This casing holds an air motor together and carries its cutter spindle at the end of a robot arm; 60 a year, working in sewage. Along the spindle, from the arm's joint, it is fixed to a face at 38 mm with M4 threads at ±29 by ±29 mm and a 63 x 1.5 mm O-ring; a 59.92 mm stack of liner and plates ends at 136 and must be pressed back by a 56 x 28.5 mm disc spring, 2.1 mm high under its 2.5 kN. Then follow a 35 x 7 mm shaft seal at 147, a 40 x 17.5 mm bearing at 155, and an M48 x 1.5 nut that clamps the bearing and seals with an O-ring on a 48.9 mm land; the cutter takes 200 N sideways at 256, and air inside reaches 10 bar.

Everything inside is round and on one axis, so the barrel is turned from aluminium 6061 bar, nose first. Aluminium keeps weight off the end of the arm.

The bore is 60 mm and the outside 68 mm. A 4 mm wall sees 1 x 30 / 4 = 7.5 MPa from 10 bar. A shoulder at 138.1 mm backs the disc spring. Beyond it, seal seat, bearing seat and thread all open toward the nose, so those parts can be changed with the barrel in place. The last 5 mm are a plain 49 mm mouth, where the nut's O-ring seals without crossing a thread.

Spring and air, which presses out to the O-ring, push the barrel off with at most 2.5 + 3.3 = 5.8 kN, or 1.45 kN a screw. The side load adds 200 x 218 / (2 x 58) = 0.4 kN, and an M4 screw then sees about 210 MPa.

The flange is 5 mm thick, turned round and milled to a 68.6 mm square, with countersunk holes in its corners.

CAD program (OpenSCAD, mm):

```openscad
// Barrel. A disc spring in its shoulder presses liner and plates onto the cradle with 2.5 kN.

$fn = 192;
eps = 0.01;

SIDES = [1, -1];

CRADLE_TOP = 38;
BARREL_D = 68;
BARREL_END = 191;
FLANGE_T = 5;
FLANGE_SCREWS = [for (x = SIDES, y = SIDES) [29 * x, 29 * y]];
MOTOR_BORE = 60;
STACK = [35, 51, 129, 136];
DISC_SPRING = [28.5, 56, 1.5, 2.1];
FRONT_BEARING = [17, 40, 17.5];
FRONT_BEARING_Z = 155;
NECK_SEAL = [24, 35, 7];
NECK_SEAL_Z = 147;
NOSE_THREAD = 48;
NOSE_LAND = 186;
CLEARANCE = 4.5;  // M4

NOSE_SEAT = FRONT_BEARING_Z + FRONT_BEARING[2];

flange = CRADLE_TOP + FLANGE_T;
spring = STACK[3] + DISC_SPRING[3];

// (diameter, z) corners as (radius, z); a third number chamfers that corner.
function outline_of(corners) =
    let (n = len(corners), points = [for (c = corners) [c[0] / 2, c[1]]])
    [for (k = [0 : n - 1])
        let (p = points[k], c = corners[k])
        each len(c) > 2
            ? [for (q = [points[(k + n - 1) % n], points[(k + 1) % n]]) p + (q - p) / norm(q - p) * c[2]]
            : [p]];

module turned(corners) {
    rotate_extrude() polygon(outline_of(corners));
}

// A countersunk hole that enters at z = 0 and goes down.
module countersunk(screw, depth) {
    head = 2.24 * screw / 2;
    hole = CLEARANCE / 2;
    rotate_extrude()
        polygon([
            [0, eps], [head + eps, eps], [hole, hole - head],
            [hole, -depth - eps], [0, -depth - eps]
        ]);
}

module rounded_square(size, r) {
    offset(r = r) square(size - 2 * r, center = true);
}

difference() {
    turned([
        [MOTOR_BORE, CRADLE_TOP, 0.5],
        [96, CRADLE_TOP],
        [96, flange],
        [BARREL_D + 2, flange],
        [BARREL_D, flange + 10],
        [BARREL_D, BARREL_END, 2],
        [NOSE_THREAD + 1, BARREL_END, 0.6],
        [NOSE_THREAD + 1, NOSE_LAND],
        [NOSE_THREAD, NOSE_LAND],
        [NOSE_THREAD, NOSE_SEAT + 3.15],
        [NOSE_THREAD + 0.6, NOSE_SEAT + 3.15],
        [NOSE_THREAD + 0.6, NOSE_SEAT],
        [NOSE_THREAD, NOSE_SEAT],
        [FRONT_BEARING[1], NOSE_SEAT, 0.5],
        [FRONT_BEARING[1], FRONT_BEARING_Z],
        [NECK_SEAL[1], FRONT_BEARING_Z, 0.4],
        [NECK_SEAL[1], NECK_SEAL_Z],
        [33, NECK_SEAL_Z],
        [33, spring],
        [DISC_SPRING[1] + 0.5, spring],
        [DISC_SPRING[1] + 0.5, STACK[3] + 0.5],
        [MOTOR_BORE, STACK[3] + 0.5]
    ]);

    // Square flange
    translate([0, 0, CRADLE_TOP - eps])
        linear_extrude(FLANGE_T + 10 + eps)
            difference() {
                circle(50);
                rounded_square(BARREL_D + 0.6, 4);
            }

    for (spot = FLANGE_SCREWS)
        translate([spot[0], spot[1], flange])
            countersunk(4, FLANGE_T);
}
```
